In a rim lock, this fastener joins the deadbolt's 7.5 mm thick steel block to its 2.5 mm driving plate, through 4.1 mm holes, and is also the pivot of a small lever on the block's free side. The lever is 2 mm thick with a 5.5 mm hole, and must swing 15° freely after fastening; 6 mm is free beyond the block and 6 mm beyond the plate. When the bolt is forced sideways the joint is pried open with about 2.3 kN, normally shared with a second fastener, and 50,000 locks a year each take one.

One piece has to clamp 10 mm of steel tightly and leave a 2 mm lever loose. A shoulder separates the two jobs. The 4 mm shank is riveted, while a 5.3 mm journal, 2.2 mm long, lands on the block and keeps 0.2 mm of end play for the lever, provided that the rivet isn't set too hard. The journal bears on a ring of only 8.9 mm² round the 4.1 mm hole, and too much force would sink it into the block and pinch the lever. So the end is formed by orbital riveting, with limited force and to a set height, and not pressed over in one blow. The journal has 0.1 mm of play a side in the lever's hole.

An 8.4 mm head, 1.5 mm thick, retains the lever. The set end is 6.2 mm across and 1.6 mm high, so both ends stay well inside the free 6 mm.

The shank's 12.6 mm² carries about 92 MPa when the load is shared evenly and 183 MPa if it takes all of it. The rivet is cold headed from 23MnB4, which forms the stepped shape without cutting and can still be upset, and is zinc plated.

CAD program (OpenSCAD, mm):

```openscad
// Lever rivet.

$fn = 96;

PLAY = 0.1;
BOLT_T = 10;
RIVET_D = 4;
JOURNAL_D = 5.3;
LEVER_T = 2;
JOURNAL_L = LEVER_T + 2 * PLAY;
JOURNAL_HEAD_D = 8.4;
JOURNAL_HEAD_H = 1.5;
UPSET_D = 6.2;
UPSET_H = 1.6;

eps = 0.01;

// Quarter arc about c, counterclockwise from angle a; a single point if r is 0
function quarter(c, r, a) =
    r == 0 ? [c]
           : [for (i = [0 : $fn / 4])
                 c + r * [cos(a + i * 360 / $fn), sin(a + i * 360 / $fn)]];

// Half section of a disc with rounded rims
module disc_section(d, h, r_bottom = 0, r_top = 0) {
    polygon(concat(
        [[0, 0]],
        quarter([d / 2 - r_bottom, r_bottom], r_bottom, -90),
        quarter([d / 2 - r_top, h - r_top], r_top, 0),
        [[0, h]]
    ));
}

module head_section() {
    translate([0, JOURNAL_L])
        disc_section(JOURNAL_HEAD_D, JOURNAL_HEAD_H, r_bottom = 0.3, r_top = 0.5);
}

rotate_extrude() {
    // upset end
    translate([0, -BOLT_T - UPSET_H])
        disc_section(UPSET_D, UPSET_H, r_bottom = 0.5);

    // rivet shank
    translate([0, -BOLT_T - eps])
        square([RIVET_D / 2, BOLT_T + 2 * eps]);

    // journal
    square([JOURNAL_D / 2, JOURNAL_L + eps]);

    head_section();
}
```
